The turntable carries a robot arm's column (100 N m overturning) and the waist drive. From its axis, x forward and y toward the column, it takes a 76 mm hub with six M4 on an 85 mm circle; the column's four M6 at (±50, 58) and (±50, 82), with 6 mm dowels at (±50, 70); a 38 mm shaft housing at (-98.3, 20.8), with four M4 on 46 mm; a 56.4 mm square motor, turned 7°, rising through it at (0, 99), with its 15 mm square encoder at (-35.9, 106.1), both on a plate whose foot seats 4 mm above the underside, slides 4 mm and is held by two M5 at (-41, 76.8) and (-39.8, 86.8); an M8 pulley axle at (-87.2, 78.5), with 4 mm travel, whose belt runs to a pulley on the housing's shaft that reaches 10 mm above the underside; a 26 × 16 mm idler slide at (-69.4, -22.6), with 10 mm travel (6 toward the axis and 4 away), two M6 lock screws 14 mm apart and an M5 adjusting screw from the plate's edge; a 10 mm stop peg at (-52, 122.4); and an M8 × 1 sensor at (42.1, -35.4). A cover of 112 mm inside radius round (-22, 33) is screwed on at 100 mm radius, at 24, 156, 215 and 337°; 60 yearly, indoors.

Everything hangs on one plate, so I mill it from 20 mm 6061-T6. The hub's and the housing's bores are cut in one set-up, because their distance of 100.5 mm sets the chain between them.

The outline is a circle of 107 mm radius round the cover's centre, which leaves about 5 mm inside the cover. The full 20 mm stays under the column, where its screws and dowels need depth, save for the seat of the motor plate's foot: it takes 4 mm under the screw at (-50, 82), and leaves 16 mm for the 12 mm that the screw enters. Ahead of x = 56 and beyond y = -52 the underside is cut back to an 8 mm rim to save weight.

The belt runs partly inside the plate, in a recess 12 mm deep. A round land of 26 mm radius is left in it to back the shaft housing.

The motor's window is open to the edge and 62.4 mm wide, which gives the motor 3 mm on each side for belt tensioning. The pulley axle and the idler slide have slots along their travel. The idler's pocket is 10 mm deep and guides its slide by the sides.

The model, in OpenSCAD:

```openscad
// Turntable.

$fn = 96;

GRIP = 0.03;
CLEARANCE_4 = 4.5;
CLEARANCE_6 = 6.6;
SQUARE_NUT = [8, 13, 6.5];
PITCH = 3;
PINION_TEETH = 12;
LARGE_TEETH = 72;
WAIST_TEETH = 20;  // the waist lifts nothing, and its motor's larger pulley keeps that stepper under 1400 rpm
MOTOR_SIDE = 56.4;
MOTOR_Y = 31;
MAIN_SPAN = 84;  // motor behind the axle
LAY_SPAN = 58.7;  // axle to lay shaft, which stretches a belt of 270 by 0.5
SINK = 8;  // a main axis's spool is wider by so much, and its axle stands so much lower than its motor plate
PLATE_SIDE = 58;
PLATE_NOSE = [45, 8];
FOOT_Y = [-32, -12];
PLATE_BOLTS = [[38, -27], [38, -17]];
PLATE_TRAVEL = 4;
ENCODER_X = 36.5;
ENCODER_SIDE = 15;
PINION_PUSH = 1.5;
AXLE_TRAVEL = 4;
SLOT_NECK = 8.2;
SLOT_W = 13.5;
SLOT_LIP = 4;
LAY_R = 100.5;  // a lay shaft from its large sprocket, for a chain of 58 pitches
TARGET_R = 55;
SENSOR_D = 8;
STOP_R = 133;
PEG_ANGLE = 113;
PEG_D = 10;
HUB_D = 76;
HUB_SCREWS = 85;
TABLE_CENTRE = [-22, 33];
TABLE_R = 107;
TABLE_T = 20;
TABLE_RIM_T = 8;
TABLE_STEP = [56, -52];  // the underside is thinned ahead of this x, clear of the column's screws and dowel, and below this y
WAIST_MOTOR = [0, 99];
WAIST_SKEW = 7;  // the drive is turned about its motor, so that its pulleys clear the skirt
WAIST_LIFT = 4;  // it is let into the turntable, so that they clear the chain
BELT_RECESS = [17, 37];  // the recess's radii at spool and pulley
LAY_LAND = 26;  // the land left in it
HOUSING_D = 38;
HOUSING_SCREWS = 46;
WAIST_SENSOR_ANGLE = 320;
SLIDE_ANGLE = 30;  // the idler post: past the lay shaft, from the waist
SLIDE_R = 73;
SLIDE_TRAVEL = [6, 4];  // its way in and out
SLIDE = [26, 16, 4];
SLIDE_POCKET = 10;
SLIDE_SCREWS = 14;
COLUMN_BOLTS = [for (x = [-50, 50], y = [58, 82]) [x, y]];
COLUMN_DOWELS = [for (x = [-50, 50]) [x, 70]];
COLUMN_DOWEL = [6, 20];
CORNER_R = 6.5;
SKIRT_SCREW_R = 100;
SKIRT_SCREW_ANGLES = [24, 156, 215, 337];
ADJUSTER_REACH = 30;
EPS = 0.01;

function polar(r, angle, centre = [0, 0]) = centre + r * [cos(angle), sin(angle)];

function round_places(d, count, start = 45) =
    [for (k = [0 : count - 1]) polar(d / 2, start + k * 360 / count)];

// The direction of point from centre, in degrees.
function bearing_to(point, centre = [0, 0]) = atan2(point.y - centre.y, point.x - centre.x);

// Where a lay shaft stands that suits both its chain and its belt.
function lay_beside(axle) =
    let (reach = norm(axle))
    polar(LAY_R, bearing_to(axle) + acos((pow(LAY_R, 2) + pow(reach, 2) - pow(LAY_SPAN, 2)) / (2 * LAY_R * reach)));

function pitch_r(teeth) = teeth * PITCH / (2 * PI);

// The height over the axle of the encoder's pinion, which is pushed a little into the upper run.
function encoder_y(teeth, span, motor_teeth) =
    let (
        r = pitch_r(teeth),
        meets = bearing_to([span, -MOTOR_Y]) + acos((pitch_r(motor_teeth) - r) / norm([span, MOTOR_Y])),
        x = ENCODER_X - span
    )
    (r - pitch_r(PINION_TEETH) + PINION_PUSH - x * cos(meets)) / sin(meets);

WAIST_AXLE = polar(norm([MAIN_SPAN, MOTOR_Y]), bearing_to([-MAIN_SPAN, -MOTOR_Y]) - WAIST_SKEW, WAIST_MOTOR);
WAIST_LAY = lay_beside(WAIST_AXLE);
WAIST_ENCODER_Y = encoder_y(LARGE_TEETH, MAIN_SPAN, WAIST_TEETH);
HUB_BOLTS = round_places(HUB_SCREWS, 6, 0);
HOUSING_BOLTS = [for (at = round_places(HOUSING_SCREWS, 4)) WAIST_LAY + at];
SKIRT_SCREW_PLACES = [for (angle = SKIRT_SCREW_ANGLES) polar(SKIRT_SCREW_R, angle, TABLE_CENTRE)];

way_in = SLIDE_TRAVEL[0];
way_out = SLIDE_TRAVEL[1];

module at_motor() {
    translate(WAIST_MOTOR) rotate(-WAIST_SKEW) children();
}

module at_axle() {
    translate(WAIST_AXLE) rotate(bearing_to(WAIST_AXLE, WAIST_LAY)) children();
}

module at_slide() {
    rotate(bearing_to(WAIST_LAY) + SLIDE_ANGLE) translate([SLIDE_R, 0]) children();
}

module rounded_rectangle(x, y, r) {
    offset(r = r) square([x - 2 * r, y - 2 * r], center = true);
}

module slot(separation, width) {
    hull()
        for (side = [-1, 1])
            translate([side * separation / 2, 0]) circle(d = width);
}

// Round two circles of those radii, the far one at length on x.
module link_outline(near, far, length) {
    hull() {
        circle(near);
        translate([length, 0]) circle(far);
    }
}

// A recess of that depth in the underside.
module recess(depth) {
    translate([0, 0, -EPS]) linear_extrude(depth + EPS) children();
}

module holes(places, d) {
    for (at = places)
        translate([at.x, at.y, -EPS]) cylinder(d = d, h = TABLE_T + 2 * EPS);
}

module outline() {
    difference() {
        translate(TABLE_CENTRE) circle(TABLE_R, $fn = 360);
        at_motor() {
            translate([0, MOTOR_SIDE / 2])
                rounded_rectangle(MOTOR_SIDE + 6, 2 * MOTOR_SIDE + 4, CORNER_R);
            translate([-ENCODER_X + 6, WAIST_ENCODER_Y - MOTOR_Y])
                rounded_rectangle(ENCODER_SIDE + 20, ENCODER_SIDE + 4, CORNER_R);
        }
        at_slide() translate([(way_out - way_in) / 2, 0])
            slot(SLIDE_SCREWS + way_in + way_out, CLEARANCE_6);
        at_axle() slot(AXLE_TRAVEL, SLOT_NECK);
    }
}

difference() {
    linear_extrude(TABLE_T) outline();

    recess(SLIDE_POCKET)
        at_slide() translate([(way_out - way_in) / 2, 0])
            rounded_rectangle(SLIDE[0] + way_in + way_out, SLIDE[1] + 0.1, SLIDE[2]);

    // the second belt's recess
    recess(WAIST_LIFT + SINK)
        translate(WAIST_LAY) rotate(bearing_to(WAIST_AXLE, WAIST_LAY))
            difference() {
                link_outline(BELT_RECESS[1], BELT_RECESS[0], LAY_SPAN + AXLE_TRAVEL / 2);
                circle(LAY_LAND);
            }

    // the seat of the motor plate's foot, which slides in it
    recess(WAIST_LIFT)
        at_motor()
            translate([-PLATE_NOSE[0] - PLATE_TRAVEL + PLATE_SIDE / 4, FOOT_Y[0] - 2 + PLATE_SIDE / 4])
                rounded_rectangle(PLATE_SIDE / 2, PLATE_SIDE / 2, 3.5);

    // the axle's nut drops in from above
    translate([0, 0, WAIST_LIFT + SINK + SLOT_LIP])
        linear_extrude(TABLE_T)
            at_axle() slot(AXLE_TRAVEL + SQUARE_NUT[1], SLOT_W);

    recess(TABLE_T - TABLE_RIM_T) {
        translate([TABLE_STEP[0], -1.5 * TABLE_R]) square([TABLE_R, 3 * TABLE_R]);
        translate([-1.5 * TABLE_R, TABLE_STEP[1] - TABLE_R]) square([3 * TABLE_R, TABLE_R]);
    }

    holes([[0, 0]], HUB_D);
    holes([WAIST_LAY], HOUSING_D);
    holes([polar(STOP_R, PEG_ANGLE)], PEG_D - GRIP);
    holes([polar(TARGET_R, WAIST_SENSOR_ANGLE)], SENSOR_D);
    holes(COLUMN_BOLTS, 6);
    holes(COLUMN_DOWELS, COLUMN_DOWEL[0] - GRIP);
    holes(HUB_BOLTS, CLEARANCE_4);
    holes(HOUSING_BOLTS, 4);
    holes(SKIRT_SCREW_PLACES, 4);
    at_motor() mirror([1, 0, 0]) holes(PLATE_BOLTS, 5);

    // the slide's adjuster, from the rim
    at_slide()
        translate([SLIDE[0] / 2, 0, SLIDE_POCKET / 2])
            rotate([0, 90, 0]) cylinder(d = 5, h = ADJUSTER_REACH);
}
```
